- Bearing between a wooden wall arm and the steel pivot of a shower bucket that is tipped up to 50 times a day.
- Datum: the arm's face toward the bucket. Plus is outward, into the arm.
- The arm is 28 mm thick, with a 21 mm bore.
- The pivot's journal is 14 mm thick. It runs from a 34 mm steel washer, fixed to the bucket with its face at −7.5 mm, to an 18.5 mm head at +17.5 mm.
- The bucket, whose wood swells when wet, must not rub on the arm. Keep 1.5 mm of end play on each side.
- Load: about 95 N across it in use, 400 N at worst.
- Only gravity brings the bucket upright, with a weak 43 N mm a degree, so friction must be very low.
- Water and soap; nobody will grease it.
- Yearly need: 3,000.

PTFE runs dry or wet on steel with little friction and hardly takes up water. At a coefficient of 0.1, two bushes with 95 N each hold back 2 × 95 × 0.1 × 7 = 133 N mm, so the bucket rests about 3° off upright.

The bore is 14.5 mm. The 0.5 mm of play lets the journal turn freely even when the two arms aren't quite in line.

The sleeve is 16 mm long and the flange 6 mm thick, which leaves 1.5 mm to the head and 1.5 mm to the washer. The flange, 25 mm across, runs against the washer and keeps the bucket off the arm. Over the full 22 mm the worst pressure is 400 / (14 × 22) = 1.3 MPa.

The sleeve is knurled, 0.08 mm larger than the arm's bore, and is pressed in, helped by a 0.5 mm chamfer. Only this fit holds it against a pull toward the bucket.

It is turned from rod, since a mould wouldn't pay at this number.

The model, in CadQuery:

```python
"""Bush."""

import cadquery as cq

BORE_D = 21
PIVOT_CHAMFER = 0.5
JOURNAL_D = 14  # slim, so that friction can't hold the bucket askew
BUSH_D, BUSH_BORE, BUSH_L, THRUST_D, THRUST_T = BORE_D + 0.08, JOURNAL_D + 0.5, 16, 25, 6  # flanged, knurled and pressed in

bush = (
    cq.Workplane("XY")
    .circle(BUSH_D / 2)
    .extrude(BUSH_L)
    .faces(">Z")
    .edges()
    .chamfer(PIVOT_CHAMFER)
    .faces("<Z")
    .workplane()
    .circle(THRUST_D / 2)
    .extrude(THRUST_T)
    .faces(">Z")
    .workplane()
    .hole(BUSH_BORE)
)

result = bush
```
